The hood of a glass lifter is welded from panels that follow the falling line of the body, and this one slopes 18° down to the front over 263 mm, between a rear neighbour at 6° and a front neighbour at 29°. Both neighbours have the same outside section: a 506 mm flat top, 45° shoulders that drop 69 mm, and upright skirts 644 mm apart that end 105 mm below the top. The skirts hang outside side plates that measure 634 mm over their outer faces, where one M6 screw with a Ø10 spacer, and a Ø18 washer under its head, holds each skirt, 232 mm from the panel's rear edge and 88 mm below its top; a gusset welded inside each shoulder, 50 mm from the rear edge, rests on the side plate's upper edge and helps to carry the hood; the hood must lift off for service and fit despite welding errors, and 150 are made a year.

At 150 hoods a year a press tool would not pay, so the panel is folded from one laser-cut blank of 2 mm DC01. Four 45° bends with a 2 mm inside radius make the whole section, and their lines run straight from end to end.

The ends are cut at half the change of slope, 6° at the rear and 5.5° at the front. Each panel then meets its neighbour edge to edge. The cut stands back 0.1 mm so the panels close up for welding.

Inside, the skirts are 640 mm apart, which leaves 3 mm to each side plate for soft rings that stop rattling. The screw holes are 13 mm round a 10 mm spacer. The hood can therefore shift 1.5 mm any way and find its own place, while the screw tightens on the spacer and not on the sheet.

The model, in build123d:

```python
"""Hood shoulder, drawn level: its top lies on z = 0, with the rear edge at x = 0 and the front toward -x."""

import math
from build123d import *

BODY_HALF = 317
HOOD_T = 2
HOOD_FLAT = 253
HOOD_DEPTH = 105
HOOD_SCREW_DEPTH = 88
HOOD_PANELS = [(590, 0), (282, 6), (263, 18), (246, 29), (188, 44)]
HOOD_SCREWS = {0: 99, 1: 36, 2: 232}  # panel: distance from its rear end
HOOD_SLOT = (330, 124)
HOOD_GAP = 3
HOOD_HOLE = 13
X, Y, Z = Vector(1, 0, 0), Vector(0, 1, 0), Vector(0, 0, 1)
UP = (Align.CENTER, Align.CENTER, Align.MIN)
CUT = Mode.SUBTRACT


def sin(degrees):
    return math.sin(math.radians(degrees))


def cos(degrees):
    return math.cos(math.radians(degrees))


def tan(degrees):
    return math.tan(math.radians(degrees))


def polar(r, angle, about=(0, 0)):
    return about[0] + r * cos(angle), about[1] + r * sin(angle)


def heading(a, b):
    return math.degrees(math.atan2(b[1] - a[1], b[0] - a[0]))


def hood_mitre(seam):
    return (HOOD_PANELS[seam][1] - HOOD_PANELS[seam - 1][1]) / 2 if 0 < seam < len(HOOD_PANELS) else 0


HOOD_HALF = BODY_HALF + HOOD_GAP + HOOD_T
HOOD_CHAMFER = HOOD_HALF - HOOD_FLAT


def outline(*corners):
    """A face through corners (x, y); a third number rounds that corner."""
    points, edges, ends = [Vector(c[0], c[1]) for c in corners], [], []
    for k, (corner, p) in enumerate(zip(corners, points)):
        a, b = (points[k - 1] - p).normalized(), (points[(k + 1) % len(points)] - p).normalized()
        r, half = corner[2] if len(corner) > 2 else 0, a.get_angle(b) / 2
        ends.append((p + a * (r / tan(half)), p + (a + b).normalized() * (r / sin(half) - r), p + b * (r / tan(half))) if r else (p, None, p))
    for k, (first, middle, last) in enumerate(ends):
        if middle:
            edges.append(Edge.make_three_point_arc(first, middle, last))
        if (ends[(k + 1) % len(ends)][0] - last).length > 1e-4:
            edges.append(Edge.make_line(last, ends[(k + 1) % len(ends)][0]))
    face = Face(Wire(edges))
    return face if face.normal_at().Z > 0 else -face


def folded(t, r, *line):
    """The section of a sheet t thick that lies to the left of line, bent with inside radius r."""
    ways, outer, inner = [heading(a, b) for a, b in zip(line, line[1:])], [], []
    for point, before, after in zip(line, ways[:1] + ways, ways + ways[-1:]):
        turn = (after - before + 180) % 360 - 180
        radii = (r + t, r) if turn > 0 else (r, r + t) if turn else (0, 0)
        outer.append((*point, radii[0]))
        inner.append((*polar(t / cos(turn / 2), before + turn / 2 + 90, point), radii[1]))
    return outline(*outer, *inner[::-1])


def drill(d, points, way, depth):
    """Holes that start at points and run along way."""
    with Locations(*[aim(p, way) for p in points]):
        Cylinder(d / 2, depth, align=UP, mode=CUT)


def block(x, y, z, r=0, mode=Mode.ADD):
    """A box over the spans x, y and z, with upright edges rounded by r."""
    corners = [(x[0], y[0], r), (x[1], y[0], r), (x[1], y[1], r), (x[0], y[1], r)]
    extrude(outline(*corners).moved(Pos(0, 0, z[0])), z[1] - z[0], dir=Z, mode=mode)


def aim(point, way, x=None):
    """A place at point with its z along way."""
    way = Vector(way).normalized()
    return Plane(point, x or (X - way * way.X if abs(way.X) < 0.9 else Y), way).location


k = 2

length, gap = HOOD_PANELS[k][0], 0.1
with BuildPart() as panel:
    with BuildSketch(Plane.YZ):
        add(folded(HOOD_T, HOOD_T, (HOOD_HALF, -HOOD_DEPTH), (HOOD_HALF, -HOOD_CHAMFER), (HOOD_FLAT, 0), (-HOOD_FLAT, 0), (-HOOD_HALF, -HOOD_CHAMFER), (-HOOD_HALF, -HOOD_DEPTH)))
    extrude(amount=-length)
    if hood_mitre(k):
        split(bisect_by=Plane((-gap, 0, 0), z_dir=(-1, 0, tan(hood_mitre(k)))))
    if hood_mitre(k + 1):
        split(bisect_by=Plane((gap - length, 0, 0), z_dir=(1, 0, tan(hood_mitre(k + 1)))))
    if k in HOOD_SCREWS:
        drill(HOOD_HOLE, [(-HOOD_SCREWS[k], -HOOD_HALF, -HOOD_SCREW_DEPTH)], Y, 2 * HOOD_HALF)
    if k == 0:  # the lift cylinder's slot
        block((-HOOD_SLOT[0], HOOD_SLOT[0]), (-HOOD_SLOT[1] / 2, HOOD_SLOT[1] / 2), (-HOOD_T, 0), 40, CUT)

result = panel.part
```
